Rollers in pairs pinch a thin steel wire and draw it off a spool, so that it never goes slack inside a drive unit.

- Wire: 0.53 mm rope. The spool's barrel is 10 mm.
- The driven roller's shaft is 4 mm thick and turns 1.2 times as fast as the spool. The skin must run at least 20 % faster than the wire and slip on it, for the product's whole life.
- Each roller turns on a bought one-way clutch, 8 mm outside and 8 mm long, pressed in. The clutch locks one way only, and a fitter must see which way round it is.
- As the spool pays out, the driven roller pulls and the other rolls freely. As it winds in, the driven one runs free and the other is locked, so that it drags on the wire.
- On the driven shaft, a collar or spacer of 5.5 mm ends 0.2 mm from each clutch, inside the end of the roller.
- Wires on the same shaft run 13 mm apart, with a roller for each.
- The pinch is about 5.5 N.
- The same piece should serve on both sides of the wire.
- 160 a year.

The wire leaves the spool at a radius of 5.27 mm. A roller of 11.4 mm on a shaft 1.2 times as fast runs at 5.7 x 1.2 / 5.27 = 1.3 times the wire's speed, so it pulls whenever the spool pays out.

It slips all the time it pulls, by 0.3 mm for each millimetre of wire. The other roller stands still as the spool winds in, and the whole length of wire scrapes over one spot of it. Bare aluminium would soon be grooved by the steel rope. The skin is hard anodised, 50 µm thick; how long it lasts has to be tested, on both rollers. The clutch seat is masked, as the layer would narrow it by 0.05 mm. Aluminium keeps the roller light and is quick to turn, with skin and clutch seat cut in one chucking so that they run true.

The seat is bored to 7.98 mm for the 8 mm clutch and leaves a wall of 1.7 mm. The clutch is a thin drawn cup, which in aluminium takes an R7 bore, 7.972 to 7.987 mm. A seat of 7.96 mm would be 0.012 mm below that, and a bore too narrow can make the clutch bind on its shaft. A lip of 0.5 mm with a 6 mm hole closes one end; the hole clears the 5.5 mm collar by 0.25 mm all round. The clutch is pressed in against it, marked end first, so the lip shows which way the roller locks. With the lip the roller is 8.5 mm long, well within the 13 mm pitch.

CAD program (CadQuery, mm):

```python
"""Feeder. Its clutch is pressed in up to the lip, marked end first, so that the lip shows which way it locks."""

import cadquery as cq

LEAD_IN = 0.3
FEEDER_D, CLUTCH_SEAT, CLUTCH_WIDTH, FEEDER_LIP = 11.4, 7.98, 8, (6, 0.5)  # the seat is R7 in aluminium; the lip's bore and width
FEEDER_WIDTH = CLUTCH_WIDTH + FEEDER_LIP[1]


def turned(profile):
    """A round piece from its half section of (radius, z)."""
    return cq.Workplane("XZ").polyline(profile).close().revolve(360, (0, 0, 0), (0, 1, 0))


r, seat, lip = FEEDER_D / 2, CLUTCH_SEAT / 2, FEEDER_LIP[0] / 2

result = turned([(seat + LEAD_IN, 0), (r - LEAD_IN, 0), (r, LEAD_IN), (r, FEEDER_WIDTH - LEAD_IN), (r - LEAD_IN, FEEDER_WIDTH),
               (lip, FEEDER_WIDTH), (lip, CLUTCH_WIDTH), (seat, CLUTCH_WIDTH), (seat, LEAD_IN)])
```
